- Upright of a swinging kitchen spout in period style; 20,000 a year.
- Heights from the underside of its foot, which rides on a bush flange 28.5 mm across.
- Below: a 22 mm socket with its floor at -24.3. In it go a split bush (16.6 mm bore, 8.7 mm long from the foot), two 18 x 2 O-rings and a 22 x 18.9 x 4 guide ring.
- A snap-in nipple enters from below: 14.9 mm rim, barbs 15.7 mm across and 1.2 mm high, stop face at -15.9.
- An 8 mm drinking-water pipe runs up the middle; mixed water, 8 l/min at 3 bar, flows round it.
- At +143.5 an 18 mm spout tube leaves level to the front. Round it a collar, 22 mm across, seats on the head 11.5 mm in front of the column's axis. Finials with 10.4 x 5 mm spigots close the top and dress the rear.
- A pan puts 14.7 N m on it. Blocked outlet: 6 bar. 80 °C.

This is a bearing, a pipe and an ornament in one piece. I hot forge it in brass CW617N, then turn and drill it; the finished spout is brazed, polished and chromed.

The neck is 14.5 mm with a 10.5 mm bore. Its 2 mm wall sees 14.7 N m / 217 mm³ = 68 MPa, the column's highest bending stress. Below +66 the bore opens to 12 mm to ease the flow round the pipe.

The 21.6 mm spigot stays 0.2 mm clear of the socket. A 16.5 mm journal takes the bush, and the guide ring sits near the lower end, so the bearings stand far apart with the seals between them. Seal grooves of 18.8 mm squeeze the O-rings 20%.

The nipple's catch groove lies partly under the lower seal groove, which leaves 1.4 mm of wall. That is the price of a short spigot.

The 32 mm ball head has flats for its neighbours. The rear finial's hole is blind, so only the top one must hold water.

The model, in FreeCAD:

```python
"""Column."""

import FreeCAD as App
import Part
from FreeCAD import Vector
from math import radians, sin, sqrt, tan

BRAZE_GAP = 0.1
MOUTH = 0.5  # lead-in chamfer
SOCKET_D = 22
CREASE = 0.8  # radius in the creases between balls and beads
HEAD_D, HEAD_Z = 32, 143.5
HEAD_FLAT, COLLAR_FLAT = 14.5, 11.5  # seats of finials and collar, from the head's centre
BALUSTER = [(14.5, 0), (14.5, 3.5, 1.5), (5.5, 15.5, 24), (10, 29.5, CREASE), (12.5, 29.5, 1.5), (12.5, 33, 1.5), (10.5, 34, CREASE),
            (14.5, 43.5, 33), (7.25, 93, 150), (7.25, 120, 30), (12, 128.5, 1), (12, 130, 0.5), (8, 130)]
COLUMN_BORE, LOWER_BORE, LOWER_BORE_TOP = 10.5, 12, 66
CORNER_D, CORNER_L, CORNER_AT = 12, 3, (0, -4.5, -3.1)  # a cone from the head's centre that breaks the edge under the inner pipe
SPIGOT_D, SPIGOT_L = SOCKET_D - 0.4, 22.9
JOURNAL_D, JOURNAL_L = 16.5, 8.8  # the shoulder below it bears the water's lift on the bush's end
SEAL_GROOVE_D, SEAL_GROOVE_W, SEAL_GROOVES = 18.8, 2.6, (-11.8, -15.6)
GUIDE_GROOVE_D, GUIDE_GROOVE_W, GUIDE_Z = 18.9, 4, -19.9  # for a piston guide ring, ISO 10766
FINIAL_SPIGOT_L = 5
TUBE_D, TUBE_WALL, TUBE_START = 18, 1.5, 6.5
SEAT_D, CATCH_D, CATCH_W = 15, 16, 1.5
NIPPLE_SEAT_DEPTH = 7


def revolved(wire):
    """The solid that a closed wire in the XZ plane sweeps about z."""
    return Part.Face(wire).revolve(Vector(0, 0, 0), Vector(0, 0, 1), 360)


def turned(points, z=0):
    """A turned solid from the (radius, height) corners of its half section, raised by z."""
    corners = [Vector(x, 0, z + height) for x, height in points]
    return revolved(Part.makePolygon(corners + corners[:1]))


def line(start, end):
    return Part.LineSegment(start, end).toShape()


def arc(centre, start, end):
    """The shorter arc about centre from start to end."""
    middle = (start - centre + end - centre).normalize() * (start - centre).Length
    return Part.Arc(start, centre + middle, end).toShape()


def turned_baluster():
    """The baluster with its ball head, flat on top, revolved about z."""
    last = Vector(BALUSTER[0][0], 0, BALUSTER[0][1])
    edges = [line(Vector(0, 0, 0), last)]
    for before, corner, after in zip(BALUSTER, BALUSTER[1:], BALUSTER[2:]):
        point = Vector(corner[0], 0, corner[1])
        back = (Vector(before[0], 0, before[1]) - point).normalize()
        ahead = (Vector(after[0], 0, after[1]) - point).normalize()
        half_angle = back.getAngle(ahead) / 2
        reach = corner[2] / tan(half_angle)
        start, end = point + back * reach, point + ahead * reach
        centre = point + (back + ahead).normalize() * (corner[2] / sin(half_angle))
        edges += [line(last, start), arc(centre, start, end)]
        last = end

    # the crease between the top bead and the ball
    ball = HEAD_D / 2
    bead_z = BALUSTER[-1][1]
    drop = HEAD_Z - bead_z - CREASE
    crease_x = sqrt((ball + CREASE) ** 2 - drop**2)
    share = ball / (ball + CREASE)
    start = Vector(crease_x, 0, bead_z)
    end = Vector(crease_x * share, 0, HEAD_Z - drop * share)
    edges += [line(last, start), arc(Vector(crease_x, 0, bead_z + CREASE), start, end)]

    rim = Vector(sqrt(ball**2 - HEAD_FLAT**2), 0, HEAD_Z + HEAD_FLAT)
    top = Vector(0, 0, HEAD_Z + HEAD_FLAT)
    edges += [
        Part.Arc(end, Vector(ball, 0, HEAD_Z), rim).toShape(),
        line(rim, top),
        line(top, Vector(0, 0, 0)),
    ]
    return revolved(Part.Wire(edges))


def drilled(d, depth, z, angle=140):
    """The room that a drill leaves, up from z."""
    point = d / 2 / tan(radians(angle / 2))
    return turned([(0, 0), (d / 2, 0), (d / 2, depth), (0, depth + point)], z)


def fitting_seat(depth, z):
    """The room for a fitting's rim, up from z: lead-in, bore, and the barbs' groove under the shoulder."""
    return turned([(0, 0), (SEAT_D / 2 + MOUTH, 0), (SEAT_D / 2, 2 * MOUTH), (SEAT_D / 2, depth - CATCH_W),
                   (CATCH_D / 2, depth - CATCH_W), (CATCH_D / 2, depth), (0, depth)], z)


def spigot_grooves():
    """Diameter, width and middle of the grooves for bush, O-rings and guide ring."""
    return [(JOURNAL_D, JOURNAL_L, -JOURNAL_L / 2), *[(SEAL_GROOVE_D, SEAL_GROOVE_W, z) for z in SEAL_GROOVES], (GUIDE_GROOVE_D, GUIDE_GROOVE_W, GUIDE_Z)]


def make_column_turned():
    spigot = turned([(0, 0), (0, -SPIGOT_L), (SPIGOT_D / 2 - MOUTH, -SPIGOT_L), (SPIGOT_D / 2, -SPIGOT_L + MOUTH), (SPIGOT_D / 2, 0)])
    column = turned_baluster().fuse(spigot)
    for d, width, z in spigot_grooves():
        base = Vector(0, 0, z - width / 2)
        groove = Part.makeCylinder(SOCKET_D / 2, width, base).cut(Part.makeCylinder(d / 2, width, base))
        column = column.cut(groove)
    bore = Part.makeCylinder(COLUMN_BORE / 2, SPIGOT_L + HEAD_Z + HEAD_D, Vector(0, 0, -SPIGOT_L - 1))
    return (
        column.cut(bore)
        .cut(drilled(LOWER_BORE, SPIGOT_L + LOWER_BORE_TOP, -SPIGOT_L))
        .cut(fitting_seat(NIPPLE_SEAT_DEPTH, -SPIGOT_L))
    )


def across_head(d, y, length):
    """A cylinder through the head's centre line, from y towards the front (or the back, if length is negative)."""
    return Part.makeCylinder(d / 2, abs(length), Vector(0, y, HEAD_Z), Vector(0, -length, 0))


corner = Part.makeCone(
    CORNER_D / 2, CORNER_D / 2 - CORNER_L, CORNER_L,
    Vector(0, 0, HEAD_Z) + Vector(*CORNER_AT), Vector(0, -1, 0),
)

result = (
    make_column_turned()
    .cut(across_head(2 * COLLAR_FLAT, -COLLAR_FLAT, HEAD_D))
    .cut(across_head(2 * COLLAR_FLAT, HEAD_FLAT, -HEAD_D))
    # the rear finial's hole is blind
    .cut(across_head(COLUMN_BORE, HEAD_FLAT, FINIAL_SPIGOT_L + MOUTH))
    # waterway
    .cut(across_head(TUBE_D - 2 * TUBE_WALL, 0, HEAD_D))
    # the tube's socket
    .cut(across_head(TUBE_D + BRAZE_GAP, -TUBE_START, HEAD_D))
    .cut(corner)
    .removeSplitter()
)
Part.show(result)
```
